A glass lifter steers on a close pair of rear wheels, and the leg between them also has to weigh as much as its room allows, to balance the pane in front. The leg is a stack of six equal plates, 360 a year. Measured from the axle's centre, the pivot plate's underside is 180 mm above and 190 mm long, and the ground is 205 mm below. The 32 mm axle passes through the stack. The tyres are 410 mm in diameter and leave 134 mm between them; at least 5 mm must stay free on each side, and 45 mm above the ground. Over a step one wheel alone, 143 mm from the leg's middle, brings in 11.2 kN.

Weight per space is the aim, so the leg is solid steel. Six plates of 20 mm make 120 mm and leave 7 mm to each tyre. A single block that thick would be slow to cut, while 20 mm S355 comes off the laser finished.

The outline is a disc of 180 mm radius, 25 mm inside the tyres' tread, so the wheels and not the leg meet an obstacle first. A flat cut 150 mm below the axle keeps 55 mm of ground clearance. At the top the disc runs out to a straight edge 170 mm long that meets the pivot plate for welding.

Each plate weighs about 15.5 kg, the stack 93 kg. The load hardly matters: if only the two outer plates carried the axle, 100 mm apart, the nearer would take 11.2 × 193 / 100 = 21.6 kN, or 34 MPa on 32 × 20 mm. The axle hole is 32.4 mm, a gap for welding.

The part in FreeCAD (millimetres):

```python
"""Leg plate."""

import math
import FreeCAD as App
import Part
from FreeCAD import Vector

WELD_GAP = 0.4
TYRE_D = 410
AXLE_Z = TYRE_D / 2
LEG_TOP = 400
LEG_TOP_T = 15
LEG_T = 20
LEG_R = 180
LEG_DROP = 150
REAR_AXLE_D = 32


def polar(r, angle):
    return Vector(r * math.cos(math.radians(angle)), r * math.sin(math.radians(angle)), 0)


top = LEG_TOP - LEG_TOP_T - AXLE_Z
start, middle, end = polar(LEG_R, 140), polar(LEG_R, 270), polar(LEG_R, 400)
sides = Part.makePolygon([end, Vector(85, top, 0), Vector(-85, top, 0), start])
round_end = Part.Arc(start, middle, end).toShape()
plate = Part.Face(Part.Wire(sides.Edges + [round_end])).extrude(Vector(0, 0, LEG_T))

below = Part.makeBox(2 * LEG_R, 2 * LEG_R - LEG_DROP, LEG_T + 2, Vector(-LEG_R, -2 * LEG_R, -1))
axle_hole = Part.makeCylinder((REAR_AXLE_D + WELD_GAP) / 2, LEG_T + 2, Vector(0, 0, -1))

result = plate.cut(below).cut(axle_hole).removeSplitter()
Part.show(result)
```
